At the tip of a robot's leg, a rubber track 50 mm wide turns round an idle pulley that also serves as the robot's foot. The track has a 25 mm pitch, an 8 mm carcass with its cords in the middle, round teeth of 12 mm standing 4.5 mm high, and a central rib 8 × 8 mm; the pulley takes 22 teeth. It runs on two bearings, 20 × 42 × 12, lying 7 to 19 mm inboard and 13 to 25 mm outboard of the track's middle, and a fixed collar 42 mm across begins 30 mm outboard. Jolts reach 2.3 kN, in mud and grit, and a thin disc will close the inboard face; 160 a year.

Twenty-two teeth at 25 mm put the cords at a radius of 87.5 mm and the rim at 83.5 mm. The pulley is turned from 6061 and then milled.

The tooth gaps are 13.5 mm holes cut straight across the rim, giving 1.5 mm of play. A groove 10 mm wide and 9 mm deep takes the rib.

Because the outer rings turn with the pulley, their seats are made 0.025 mm tight. A 36 mm bore between them leaves a shoulder for each bearing. The inboard bearing takes the larger share, 19/32 of the load, or 1.4 kN.

Eight pockets from the inboard side leave 6 mm spokes, 3 mm under the rib groove and a closed outer face, so mud cannot pack in from outside. Eight M3 threads in the spokes hold the disc. The outer boss ends 2 mm short of the collar.

The part in CadQuery (millimetres):

```python
"""Tip pulley. z runs outboard from the vehicle's middle plane; the track's middle lies on z = 302."""

from math import acos, atan2, cos, degrees, dist, pi, radians, sin
import cadquery as cq

TRACK_PITCH, CARCASS = 25, 8
TOOTH_D, TOOTH_HEIGHT, TOOTH_PLAY = 12, 4.5, 1.5
RIB_WIDTH = 8
RIB_HEIGHT = 8
TIP_TEETH = 22
TIP_R = TIP_TEETH * TRACK_PITCH / 2 / pi
LEG_TRACK_AT, LEG_TRACK_WIDTH = 302, 50
BEARINGS = {"6004": (20, 42, 12, 69, "deep groove ball bearing 6004-2RS")}
N7 = 0.025


def polar(r, angle, centre=(0, 0)):
    return centre[0] + r * cos(radians(angle)), centre[1] + r * sin(radians(angle))


def tangent_angle(a, b):
    """The direction, from their centres, in which the outer tangent touches circles a and b (x, y, r)."""
    return degrees(atan2(b[1] - a[1], b[0] - a[0]) - acos((a[2] - b[2]) / dist(a[:2], b[:2])))


def band(workplane, circles):
    """The outline of a cord that runs anticlockwise round circles (x, y, r)."""
    angles = [tangent_angle(a, b) for a, b in zip(circles, [*circles[1:], circles[0]])]
    for k, (x, y, r) in enumerate(circles):
        wrap = (angles[k] - angles[k - 1]) % 360
        start, middle, end = [polar(r, angles[k - 1] + wrap * t, (x, y)) for t in (0, 0.5, 1)]
        workplane = workplane.lineTo(*start) if k else workplane.moveTo(*start)
        workplane = workplane.threePointArc(middle, end)
    return workplane.close()


def chamfered(points):
    """The corners of a section (r, z), with those given as (r, z, chamfer) broken."""
    out = []
    for k, p in enumerate(points):
        for q in (points[k - 1], points[(k + 1) % len(points)]) if len(p) > 2 else (p,):
            share = p[2] / dist(p[:2], q[:2]) if len(p) > 2 else 0
            out.append((p[0] + (q[0] - p[0]) * share, p[1] + (q[1] - p[1]) * share))
    return out


TOOTH_TIP = CARCASS / 2 + TOOTH_HEIGHT
TIP_SPOKES = 8


def rim(radius, middle, width):
    """A pulley's rim with the groove for the track's rib."""
    r, side = radius - CARCASS / 2, RIB_WIDTH / 2 + 1
    return [(r, middle - width / 2, 0.5), (r, middle - side), (r - RIB_HEIGHT - 1, middle - side), (r - RIB_HEIGHT - 1, middle + side), (r, middle + side), (r, middle + width / 2, 0.5)]


TIP_IN, TIP_OUT = LEG_TRACK_AT - LEG_TRACK_WIDTH / 2, LEG_TRACK_AT + LEG_TRACK_WIDTH / 2
TIP_BEARINGS = (TIP_IN + 6, TIP_OUT - 12)
TIP_SEAT = (BEARINGS["6004"][1] - N7) / 2
TIP_PULLEY = chamfered([(TIP_SEAT, TIP_IN, 0.5), *rim(TIP_R, LEG_TRACK_AT, LEG_TRACK_WIDTH), (74, TIP_OUT), (74, TIP_OUT + 3, 1), (TIP_SEAT, TIP_OUT + 3, 0.5), (TIP_SEAT, TIP_BEARINGS[1]),
                        (18, TIP_BEARINGS[1]), (18, TIP_BEARINGS[0] + 12), (TIP_SEAT, TIP_BEARINGS[0] + 12)])

inboard = cq.Workplane("XY", origin=(0, 0, TIP_IN))

tooth_gaps = (
    inboard.polarArray(TIP_R - TOOTH_TIP + TOOTH_D / 2, 0, 360, TIP_TEETH)
    .circle((TOOTH_D + TOOTH_PLAY) / 2)
    .extrude(LEG_TRACK_WIDTH)
)
between = band(inboard, [(36, 0, 10.7), (*polar(63, -12), 8.5), (*polar(63, 12), 8.5)]).extrude(TIP_OUT - 2 - TIP_IN)
tip_screws = inboard.polarArray(88 / 2, 180 / TIP_SPOKES, 360, TIP_SPOKES).circle(3 / 2).extrude(13)

part = cq.Workplane("XZ").polyline(TIP_PULLEY).close().revolve(360, (0, 0, 0), (0, 1, 0))
part = part.cut(tooth_gaps)
for k in range(TIP_SPOKES):
    part = part.cut(between.rotate((0, 0, 0), (0, 0, 1), 360 * k / TIP_SPOKES))
part = part.cut(tip_screws)

result = part
```
